Under the left shoulder of a powered exoskeleton a cable crosses an open bracket between two drives. This piece covers the gap. Datum: swing axis at the bracket's top face, x forward, y outward from the rider, z up.
- Bracket flange above: underside at z −12, radius 38 about the axis.
- Bracket plate on the rider's side: face at y −22. M3 screws come through it at x −33, z −30 and x −54, z −88.
- Lift drive, fixed to the same plate: y −22 to 24, rounded to radius 49 about (x 112, z −64) and 43 about (x −14, z −146). Its cover slopes in by 19 mm up to y 44. An 80 mm motor stands out to y 56 at the lower centre.
- Cable: 7 mm, down the swing axis to z −44, then through the plate.
- The cover moves with the bracket and carries no load, but gets knocked.
- It must come off outward, without undoing a drive.
- 20 a year.

The gap is bounded by a round flange, a flat plate and a tilted drive, so the cover is a blended shell with the drive's shape cut out of it. That suits nylon powder printing in PA12; at 20 a year no tool would pay.

It starts at z −12.3, just under the flange, as a section 70 × 59 with 33 mm outer corners that follow the round. It widens to 76 × 74 at z −108, where it leans back along the drive. The wall is 2.5 mm, measured level, from the upper edge down to the floor; square through the lean that is 2.4 mm at the rear and 2.3 mm at its outer corner. For this the inner section at z −105.5 is set 2.5 mm inside the outer one at that same height. Taken from the outer section at z −108 instead, it would thin the rear wall to 1.5 mm just above the floor, and its outer corner to 1.2 mm: too thin where the cover gets knocked. The cut-out stays 1 mm off the drive, so the two do not rub.

The side toward the plate is open, so the shell pulls straight off outward over the cable. The floor exists only behind x −36; ahead of that the drive closes the gap.

Two bosses, 16 mm across and 10 long, stand against the plate with 4 mm holes for threaded inserts. The screws come from the rider's side, and the outside stays plain. The upper edge has a V notch, 22 wide and 18 deep.

CAD program (CadQuery, mm):

```python
"""Left shroud."""

import math
import cadquery as cq


def polar(radius, angle, x=0):
    return (x + radius * math.cos(math.radians(angle)), radius * math.sin(math.radians(angle)))


CENTRES = 150
OUTPUT_R = 49
MOTOR_R = 43
BAND = 44
COVER_TOP = 66
COVER_LIP = 2
COVER_INSET = 19
CAN_R = 40
LID_TOP = 78
LIFT_AT, DROOP = (112, -64), 33  # ahead of and below the swing flange
YOKE_OFF = BAND / 2
YOKE_R = 38
SHROUD_SCREWS = ((-33, -30), (-54, -88))
SHROUD_ROWS = ((-12.3, -36, 34, 37, 33), (-108, -70, 6, 52, 14))  # z, rear, front, outboard, corner
SHROUD_WALL, SHROUD_NOTCH = 2.5, (22, 18, -40)  # wide, deep, angle from the front
SHROUD_FLOOR_END = -36  # ahead of it the lift drive closes the shroud


def drive_outline(place, inset, z, big=OUTPUT_R, small=MOTOR_R):
    big, small, angle = big - inset, small - inset, 90 - math.degrees(math.asin((big - small) / CENTRES))
    return (
        cq.Workplane(place)
        .workplane(offset=z)
        .moveTo(*polar(big, angle))
        .threePointArc((-big, 0), polar(big, -angle))
        .lineTo(*polar(small, -angle, CENTRES))
        .threePointArc((CENTRES + small, 0), polar(small, angle, CENTRES))
        .close()
        .val()
    )


def shroud_row(row, wall, z):
    _, rear, front, outboard, corner = row
    return (
        cq.Workplane("XY", origin=(0, 0, z))
        .moveTo(rear + wall, -YOKE_OFF - wall)
        .lineTo(front - wall, -YOKE_OFF - wall)
        .lineTo(front - wall, outboard - corner)
        .tangentArcPoint((front - corner, outboard - wall), relative=False)
        .lineTo(rear + corner, outboard - wall)
        .tangentArcPoint((rear + wall, outboard - corner), relative=False)
        .close()
        .val()
    )


def loft(sections):
    return cq.Workplane(obj=cq.Solid.makeLoft(sections, True))


def screw_rounds(d, deep):
    return cq.Workplane("XZ", origin=(0, -YOKE_OFF, 0)).pushPoints(SHROUD_SCREWS).circle(d / 2).extrude(-deep)


def make_lift_drive():
    ahead, up = polar(1, 180 + DROOP)
    place = cq.Plane(origin=(LIFT_AT[0], -YOKE_OFF, LIFT_AT[1]), xDir=(ahead, 0, up), normal=(0, 1, 0))
    can = cq.Workplane(place).workplane(offset=BAND).center(CENTRES, 0).circle(CAN_R + 1).extrude(LID_TOP + 5 - BAND)
    return loft([
        drive_outline(place, -1, -5),
        drive_outline(place, -1, BAND + COVER_LIP + 1),
        drive_outline(place, COVER_INSET - 1, COVER_TOP + 1),
        drive_outline(place, COVER_INSET - 1, LID_TOP + 5),
    ]).union(can)


def make_left_shroud():
    top, low = SHROUD_ROWS
    floor = [b + (a - b) * SHROUD_WALL / (top[0] - low[0]) for a, b in zip(top, low)]  # the outer section level with the floor's upper face
    outer = loft([shroud_row(top, 0, top[0]), shroud_row(low, 0, low[0])])
    inner = loft([shroud_row(top, SHROUD_WALL, top[0]), shroud_row(floor, SHROUD_WALL, floor[0])])
    floor_opening = cq.Workplane("XY", origin=(0, 0, low[0])).box(
        -2 * SHROUD_FLOOR_END, 2 * low[3] + 2, SHROUD_WALL + 0.5, centered=(True, True, False)
    )

    wide, deep, angle = SHROUD_NOTCH
    way = polar(1, -angle)
    notch = (
        cq.Workplane(cq.Plane(origin=(0, 0, 0), xDir=(-way[1], way[0], 0), normal=(way[0], way[1], 0)))
        .polyline([(-wide / 2, top[0]), (0, top[0] - deep), (wide / 2, top[0])])
        .close()
        .extrude(2 * YOKE_R)
    )

    return (
        outer.cut(inner)
        .union(screw_rounds(16, 10))
        .cut(make_lift_drive())
        .cut(floor_opening)
        .cut(screw_rounds(4, 10))
        .cut(notch)
    )


result = make_left_shroud()
```
